A robot's foot pitches and rolls about two axes that cross at right angles in one point. This part joins shin to foot there. All sizes count from the crossing point.

- Shin: a fork with inner faces at 11.5 mm to left and right. A 10 mm steel pin enters from each side and ends 4.6 mm from the centre. The foot pitches ±40 degrees about them.
- Foot: two lugs with inner faces at 15.5 mm to front and rear, and an 8 mm ground screw running through from one to the other. The foot rolls ±15 degrees about it.
- Load along the shin at peak ankle torque: 3.5 kN with the foot level, 4.1 kN at full pitch.
- No regreasing, and little side play.
- The joint must come apart without a press.
- 20 a year.

Both axes have to share one small block, so the pitch pins stop short and the roll screw passes between them. I mill the block from 7075-T6 and ream it both ways.

To run without grease, each bore takes bought PTFE-lined flanged bushes: 10 mm bore in 12 mm holes for pitch, 8 mm bore in 10 mm holes for roll. Both pairs see about 29 MPa, where such bushes bear 140: 4,100 N / (2 x 10 x 7 mm) for pitch at full travel, and 3,500 N / (2 x 8 x 7.5 mm) for roll with the foot level.

The block is 20.8 mm wide and 28.8 long. With 1 mm flanges at each end it leaves 0.1 mm a side in the shin's fork and in the foot's lugs. It is 20 high, which seats the 18 mm flanges fully and keeps 4 mm of metal above and below the larger bores. The pins and the screw slide out, so the bushes stay pressed in.

The model, in CadQuery:

```python
"""Ankle cross."""

import cadquery as cq

LEAD_IN = 0.4
ANKLE_CROSS = (20.8, 28.8, 20)
PITCH_BUSH, ROLL_BUSH = (10, 12, 18, 7), (8, 10, 15, 7.5)  # ISO 3547 flanged bushes in the cross: bore, outside, flange and length; 29 MPa at the peak torque

result = (
    cq.Workplane("XY")
    .box(*ANKLE_CROSS)
    .edges("|X")
    .fillet(2)
    .faces(">X")
    .workplane(origin=(0, 0, 0))
    .hole(PITCH_BUSH[1])
    .faces(">Y")
    .workplane(origin=(0, 0, 0))
    .hole(ROLL_BUSH[1])
    .faces("<X or >X or <Y or >Y")
    .edges("%CIRCLE")
    .filter(lambda e: e.radius() > 2.5)
    .chamfer(LEAD_IN)
)
```
